Design the upright that holds a 250 mm drive wheel from one side. We build 120 a year.

Datum: the axle, on the upright's inner face, which stands 62 mm from the wheel's middle plane. The round plate that it is welded to has its underside 130 mm above the axle. A hub gearbox seats on the inner face, with a 146 mm pilot, a 192 mm flange and eight M10 screws on a 170 mm circle, the first at 22.5 degrees. Its motor sits outside.

The motor's clamp screw lies 11 mm outboard of the inner face and 14 mm above the axle, and must be reached from the side with a key. A 13 mm motor cable has to pass from outside to the steering axis above the wheel, through a 22 mm wide slot in the round plate that reaches 11 mm out over the upright's top edge. The whole fork turns inside a 280 mm wide floor opening.

Loads: 13 kN upward in the wheel's middle plane, and 6.5 kN sideways at the floor.

One flat plate does this: 20 mm S355, laser-cut, with the 146 mm hub bore finished after welding so that the axle comes out in its place. The bore only centres the gearbox, though: the inner face sets the axle's direction, and left as rolled it would tilt the axle by 0.3 degrees for each millimetre that welding pulls it out of true across the 192 mm flange. So that face has a seat 194 mm across and 1 mm deep, faced after welding in the same setting as the bore. The plate stands 1 mm nearer the wheel to make up for it: the seat lies on the datum, and wheel and clamp screw keep their places. The lower end is a 100 mm radius, 4 mm more than the gearbox flange and 25 mm off the floor. Its corners turn at a 129 mm radius, inside the opening.

A notch in the top edge, 22 mm wide and 27 mm deep, lets the cable through. The plate is stressed most at its top edge, where 200 - 22 = 178 mm remains. The wheel load bends it with 13 x 0.071 = 0.92 kN m and the side force with 6.5 x 0.255 = 1.66 kN m. Over 178 x 20²/6 mm³ that makes 217 N/mm², against a yield of 345. Lower down, where the seat leaves 19 mm, the gearbox's flange backs it.

An 11 mm hole drilled in from the edge leads the key to the clamp screw.

The part in build123d (millimetres):

```python
"""Fork leg. Origin on the axle."""

import math
from build123d import *

def both(size, middle=0):
    return (middle - size, middle + size)


def polar(radius, angle):
    return (radius * math.cos(math.radians(angle)), radius * math.sin(math.radians(angle)))


def ring(d, count, start=0):
    return [polar(d / 2, start + 360 * k / count) for k in range(count)]


OUT = (0, 1, 0)
REAR = (1, 0, 0)
CLEAR = {3: 3.4, 4: 4.5, 5: 5.5, 6: 6.6, 8: 9, 10: 11, 12: 13.5, 16: 17.5, 20: 22}  # ISO 273 medium
SHEET_BREAK = 0.3
FINGER, LARGE_HOLE = 12, 30  # shorter edges and smaller round holes stay square
SERVOS = {60: (135, 8, 50, 70, 5, 14, 30), 80: (180, 10, 70, 90, 6, 19, 35), 110: (200, 12, 95, 130, 8, 19, 40)}
COLLAR_Z = 13
ACCESS_D = 11
WHEEL_D = 250
AXLE_Z = WHEEL_D / 2
FORK_Y = -62
FORK_T = 20
FORK_R = 100
FORK_TOP = 272
FORK_TOP_T = 17
CABLE_WAY, CABLE_NOTCH = 22, 27  # the motor cable's notch in the top edge: wide, deep
HUB_PILOT = 146
FORK_SEAT = (194, 1)  # for the gearbox's flange, faced after welding in one setting with the bore: across, deep
HUB_HOLES = ring(170, 8, 22.5)
HUB_FACE = -86  # seat of the traction motor


def clamp_sizes(shaft):
    """Screw of a slit hub, and its distance from the axis."""
    m = 4 if shaft < 16 else 5 if shaft < 20 else 6
    return m, shaft / 2 + m / 2 + 2


CUT = Mode.SUBTRACT
BELOW = (Align.CENTER, Align.CENTER, Align.MAX)


def facing(point, way):
    return Plane(point, z_dir=way).location


def span(x0, x1, y0, y1, r=0, mode=Mode.ADD):
    with Locations(((x0 + x1) / 2, (y0 + y1) / 2)):
        if r:
            RectangleRounded(abs(x1 - x0), abs(y1 - y0), r, mode=mode)
        else:
            Rectangle(abs(x1 - x0), abs(y1 - y0), mode=mode)


def circles(points, d, mode=CUT):
    with Locations(*points):
        Circle(d / 2, mode=mode)


def bores(points, way, d, depth, mode=CUT):
    """Round holes into the face that looks along way."""
    with Locations(*(facing(p, way) for p in points)):
        Cylinder(d / 2, depth, align=BELOW, mode=mode)


def break_edges(sheet, t, reliefs=False):
    """Breaks both edges of a sheet's outline and openings, but for small round holes under a screw, lock or button.
    reliefs: short straight edges too; not used here"""
    normals = {}
    for face in sheet.faces():
        for edge in face.edges():
            normals.setdefault(edge, []).append(face.normal_at(edge @ 0.5))
    square = [edge for edge, (first, *others) in normals.items() if others and abs(first.dot(others[0])) < 0.01 and abs(edge.length - t) > 0.01]
    chamfer([edge for edge in square if edge.length > (LARGE_HOLE * math.pi if edge.is_closed else FINGER) or reliefs and edge.geom_type == GeomType.LINE], SHEET_BREAK)


top = FORK_TOP - FORK_TOP_T - AXLE_Z
with BuildPart() as part:
    with BuildSketch(Plane.XZ.offset(-FORK_SEAT[1])):  # the rolled face stands proud, so that the seat lies on the datum
        Circle(FORK_R)
        span(-FORK_R, FORK_R, 0, top)
        span(*both(CABLE_WAY / 2), *both(CABLE_NOTCH, top), 8, CUT)
        circles(HUB_HOLES, CLEAR[10])
    extrude(amount=FORK_T)
    break_edges(part, FORK_T)
    bores([(0, FORK_SEAT[1], 0)], OUT, *FORK_SEAT)
    bores([(0, 0, 0)], OUT, HUB_PILOT, FORK_T)
    bores([(FORK_R, HUB_FACE + COLLAR_Z - FORK_Y, clamp_sizes(SERVOS[110][5])[1])], REAR, ACCESS_D, FORK_R)  # way to the motor shaft's clamp screw

result = part.part
```
